A linear slide's carriage runs on two rows of 3 mm balls, and this part is the fixed raceway for one row; 3,000 are needed a year. Measured from the line of ball centres, the aluminium base, 338 mm long and closed at both ends, offers a seat 2.75 mm below and an upright land 3.8 mm behind, with 3.9 mm of height at the land, while a lip of the base comes down from above between 1.0 and 2.4 mm behind the line and must press the part onto both faces; the moving raceway's face is 0.3 mm in front of the line, and a ball scoop 1.1 mm thick runs on the line with its tip 2.25 mm behind it. The worst ball presses with 130 N up or down, the balls are fed in from one end at assembly, and the slide works greased, indoors.

Small balls at 130 N need a hard track, so I mill the rail from 100Cr6, harden it and grind it. It is 3.5 mm thick, which puts its face 0.3 mm behind the ball line.

The lip has to push two ways at once. I slope the top at 14 degrees, from 5.5 mm high at the face to 6.4 mm at the back, so that pressure from above drives the rail down and back. Chamfers of 0.3 mm on the back edges keep it out of the recess's corners.

The track is a Gothic arch of 1.56 mm radius, touching the ball 50 degrees above and below the level, so one row carries load up, down and sideways into the rail. A root slot, 1.5 mm wide and 2.15 mm deep, clears the scoop by 0.2 mm and relieves the grinding wheel. It leaves 1.35 mm of steel behind.

The track opens by 0.25 mm over the last 0.6 mm, which helps the balls in. At 337 mm, the rail stays 0.5 mm inside each end of the base, because it grows in hardening and the aluminium shrinks more in the cold.

The part in build123d (millimetres):

```python
"""Base rail."""

from math import cos, radians, sin, tan
from build123d import *

EDGE = 0.3
BASE_L = 338
BALL_D = 3
RAIL_T, RAIL_H, RAIL_GAP = 3.5, 5.5, 0.3
RAIL_FLANK = 14
RAIL_INSET = 0.5  # a base rail ends short of the base's faces, as it grows in hardening and the base shrinks in the cold
RACE_R, RACE_ANGLE, RACE_PLAY = 0.52 * BALL_D, 50, 0.01  # Gothic arch; the contacts lie so many degrees above and below the level
RACE_SHIFT = RACE_R - BALL_D / 2 - RACE_PLAY
RACE_CENTRES = [(side * RACE_SHIFT * sin(radians(RACE_ANGLE)), RAIL_GAP + RACE_SHIFT * cos(radians(RACE_ANGLE))) for side in (1, -1)]
RACE_ROOT_D = 1.5
BASE_ROOT_DEPTH = 2.15
RACE_MOUTH, RACE_MOUTH_L, CROWN, CROWN_L = 0.25, 0.6, 0.02, 3  # the raceway opens toward its ends, which helps the balls in at assembly; no loaded ball runs there


def front(y):
    """A plane across the travel that faces -Y."""
    return Plane(origin=(0, y, 0), x_dir=(1, 0, 0), z_dir=(0, -1, 0))


def rail_top(depth):
    """Height of a base rail's sloping top over the balls' level, at a depth behind its face."""
    return RAIL_H / 2 + depth * tan(radians(RAIL_FLANK))


def turned(points):
    """A solid of revolution about Z from (radius, z) points."""
    with BuildPart() as part:
        with BuildSketch(Plane.XZ):
            Polygon(*points, align=None)
        revolve(axis=Axis.Z)
    return part.part


def race_mouth(length):
    """The lead-in and the crown at a rail's +Y end, as (radius, y) about the balls' line."""
    ball, start = BALL_D / 2 + RACE_PLAY, length / 2 - RACE_MOUTH_L
    return [(ball - CROWN / 2, start - 1.5 * CROWN_L), (ball + CROWN, start), (ball + RACE_MOUTH, length / 2)]


def make_rail(length, low, top, back_top, root_depth):
    """A raceway along Y: its face is z = 0, its back below, and its seat on the -X side.."""
    with BuildPart() as rail:
        with BuildSketch(front(0)) as section:
            Polygon((-low, 0), (-low, -RAIL_T), (back_top, -RAIL_T), (top, 0), align=None)
            chamfer(section.vertices().group_by(Axis.Y)[0], EDGE)
            with Locations((0, RAIL_T / 2 - root_depth)):
                SlotOverall(RAIL_T, RACE_ROOT_D, rotation=90, mode=Mode.SUBTRACT)
        extrude(amount=length / 2, both=True)
        with BuildSketch(front(0)):
            for centre, mode in zip(RACE_CENTRES, (Mode.ADD, Mode.INTERSECT)):
                with Locations(centre):
                    Circle(RACE_R, mode=mode)
        extrude(amount=length / 2, both=True, mode=Mode.SUBTRACT)
        mouth = race_mouth(length)
        with Locations(*(Plane(origin=(0, 0, RAIL_GAP), x_dir=(0, 0, 1), z_dir=(0, way, 0)) for way in (1, -1))):
            add(turned([(0, mouth[0][1]), *mouth, (0, length / 2)]), mode=Mode.SUBTRACT)
    return rail.part


BASE_RAIL = (BASE_L - 2 * RAIL_INSET, RAIL_H / 2, rail_top(0), rail_top(RAIL_T), BASE_ROOT_DEPTH)

result = make_rail(*BASE_RAIL)
```
